A pleated filter in a robot vacuum's bin lid must not let dusty air pass round its edge, though the user lifts it out and puts it back many times. All sizes are centred on the filter: its stiff frame is 110 × 56 mm with a 3 mm border, it lies in a walled seat of 110.4 × 56.4 mm, and below it a flat floor, covered by fine gauze of 108.8 × 54.8 mm, has air openings within 98 × 47 mm. With the lid's cover shut, 1.5 mm remains between gauze and frame. A clogged filter sees 4,200 Pa from below, and 200,000 a year are needed.

Air comes from below, so the seal belongs under the filter's border, where the cover presses it down. A frame of soft closed-cell foam, 2 mm thick, is squeezed to the 1.5 mm that remains; at 25% it seals against the frame without making the cover hard to shut.

Outside it measures 107.6 × 53.6 mm, which keeps it on the gauze and clear of the seat's walls. Its strip is 3 mm wide, so the inside is 101.6 × 47.6 mm and stays clear of the air openings. The filter's border begins at 104 × 50 mm, so it bears on 1.8 mm of the strip: a little over half, which is the price of staying on the gauze.

Foam merely laid on the gauze would leave a way round the filter: sideways through the gauze, which is 0.5 mm thick, under the strip and up past the frame. The glue under the strip therefore fills the gauze down to the floor, in an unbroken line all round. It is a 1 mm bead of neutral-cure silicone, laid on the floor along 104.6 × 50.6 mm, under the middle of the strip; gauze and gasket are pressed into it while it is wet. In 0.5 mm of gauze the bead spreads to 1.6 mm, and somewhat more for the room that the threads take, so it stays under the strip and out of the air openings. Glued so, the gasket also stays behind when the filter is changed. Flat foam of even thickness is cut from sheet on a steel-rule die; the corners have 1 mm radii.

CAD program (OpenSCAD, mm):

```openscad
// Filter gasket.

$fn = 96;

FOAM_T = 2;
FILTER = [110, 56];

eps = 0.01;

module tile(w, h, r) {
    offset(r = r)
        square([w - 2 * r, h - 2 * r], center = true);
}

w = FILTER[0];
length = FILTER[1];

// set in a bead of silicone that fills the gauze down to the floor, all round
difference() {
    linear_extrude(FOAM_T)
        tile(w - 2.4, length - 2.4, r = 1);
    translate([0, 0, -eps])
        linear_extrude(FOAM_T + 2 * eps)
            tile(w - 8.4, length - 8.4, r = 1);  // the filter's frame bears on little more than half of it
}
```
